This part joins the turntable of a desktop robot arm to its waist bearing and turns with it. Heights count upward from the bearing's lower face.

- Bearing: inner ring 100 mm bore, 107 mm outside, 8 mm wide. A clamp below pulls it up.
- Turntable: underside at 18 mm, bore 40 mm; six M4 threads at radius 44 mm, at 30° and every 60°.
- An 8 mm stop pin (106°) and an 8 mm sensor (8°) pass down at radius 44 mm.
- A fixed ring, 111 mm bore and 146 mm outside, reaches up to 10 mm.
- A fixed hub stands in the middle: 58 mm across up to 4 mm, then 32 mm across up to 21.5 mm. Its two set screws, at 14.5 mm and 120° apart, need a 3 mm key from outside.
- Load: 140 N down, 35 N m tilting.
- Classroom dust must not fall into the bearing.
- 300 a year.

The bearing needs a round, true seat and the turntable a concentric pilot, so I turn the ring from 6061 and mill the holes afterwards. The spigot is 99.98 mm and stops 0.2 mm short of the bearing's lower face, so that the clamp nips the bearing and not the spigot. A 105 mm shoulder backs the inner ring and stays clear of the fixed ring's 111 mm bore.

Above it, a 146 mm flange runs 1 mm over the fixed ring. It is 7 mm thick and has no opening over the bearing, so it works as a dust roof. A 39.98 mm pilot, 3 mm high, centres the turntable. The bore is 76 mm round the hub's wide foot and 34 mm round its neck.

For the set screws I drill two 4.5 mm holes in from the rim at 50° and 170°. They break into 12 mm slots at radius 36 mm, which cuts the drilling to 37 mm. The stop pin's hole is only 0.02 mm over size, so the pin also clocks the ring.

CAD program (CadQuery, mm):

```python
"""Upper ring. Turns with the turntable. Its spigot takes the bearing's inner ring, its pilot the bore of the turntable; the stop pin clocks it.
The flange is whole underneath, so that it roofs the bearing all round."""

import math

import cadquery as cq


def polar(length, angle):
    return length * math.cos(math.radians(angle)), length * math.sin(math.radians(angle))


FOOT_H = 8
DECK_T = 8  # base plate and turntable
RING_STEP = 8
BASE_TOP = FOOT_H + DECK_T
TABLE_UNDER = BASE_TOP + 3 * RING_STEP
CLEAR = {3: 3.4, 4: 4.5, 5: 5.3}
LEAD = 0.4  # lead-in chamfers
SLIP = 0.02
NIP = 0.2  # a clamp meets its bearing this much before its seat
GAP = 0.5  # play of the sensor's hole
STOP_D = 8  # dowels that are end stops
WAIST_BEARING = (100, 116, 8, 107)  # crossed roller ring RA10008UU, greased and sealed on both faces
RING_D = 146
RING_GAP = 1
RING_SEAT = 2
SPIGOT_SHOULDER_D, SPIGOT_BORE, SPIGOT_PILOT_H, SHAFT_WAY_D = 105, 76, 3, 34
ACCESS_ANGLES, ACCESS_D = (50, 170), 4.5  # holes through the upper ring's flange, for a 3 mm key to the waist hub's set screws
ACCESS_SLOT_W, ACCESS_SLOT_END = 12, 36  # they run out in slots, inside the spigot
CLAMP_R = 44
CLAMP_BOLTS = [polar(CLAMP_R, 30 + 60 * k) for k in range(6)]
BEARING_Z = BASE_TOP + RING_STEP - RING_SEAT
WAIST_STOP_ANGLE = 106
WAIST_SENSOR_ANGLE = 8
WAIST_STOP_AT, WAIST_SENSOR_AT = polar(CLAMP_R, WAIST_STOP_ANGLE), polar(CLAMP_R, WAIST_SENSOR_ANGLE)
PILOT_D = 40
WAIST_SET_AT = 20.5
SENSOR_D = 8

UPPER_RING_H = TABLE_UNDER - BEARING_Z
UPPER_RING_WEB = UPPER_RING_H - RING_STEP + RING_GAP

spigot, width, s, pilot = (WAIST_BEARING[0] - SLIP) / 2, WAIST_BEARING[2], RING_D / 2, (PILOT_D - SLIP) / 2
web, top, tip = UPPER_RING_WEB, UPPER_RING_H, UPPER_RING_H + SPIGOT_PILOT_H

ring = (
    cq.Workplane("XZ")
    .polyline([
        (SPIGOT_BORE / 2, NIP), (spigot - LEAD, NIP), (spigot, NIP + LEAD), (spigot, width), (SPIGOT_SHOULDER_D / 2, width), (SPIGOT_SHOULDER_D / 2, web),
        (s - LEAD, web), (s, web + LEAD), (s, top - LEAD), (s - LEAD, top), (pilot, top), (pilot, tip - LEAD), (pilot - LEAD, tip),
        (SHAFT_WAY_D / 2, tip), (SHAFT_WAY_D / 2, web), (SPIGOT_BORE / 2, web),
    ])
    .close()
    .revolve(360, (0, 0, 0), (0, 1, 0))
)

ring = (
    ring.copyWorkplane(cq.Workplane("XY", origin=(0, 0, top)))
    .pushPoints(CLAMP_BOLTS).hole(CLEAR[4])
    .pushPoints([WAIST_SENSOR_AT]).hole(SENSOR_D + GAP)
    .pushPoints([WAIST_STOP_AT]).cskHole(STOP_D + SLIP, STOP_D + SLIP + 2 * LEAD, 90)
)

slot = (
    cq.Workplane("XY", origin=(0, 0, web))
    .center((ACCESS_SLOT_END - ACCESS_SLOT_W / 2) / 2, 0)
    .slot2D(ACCESS_SLOT_END + ACCESS_SLOT_W / 2, ACCESS_SLOT_W)
    .extrude(tip - web)
)
key_way = (
    cq.Workplane("YZ", origin=(RING_D / 2, 0, BASE_TOP + WAIST_SET_AT - BEARING_Z))
    .circle(ACCESS_D / 2)
    .extrude(-(RING_D - SHAFT_WAY_D) / 2)
)
for angle in ACCESS_ANGLES:
    ring = ring.cut(slot.rotate((0, 0, 0), (0, 0, 1), angle))
    ring = ring.cut(key_way.rotate((0, 0, 0), (0, 0, 1), angle))

result = ring
```
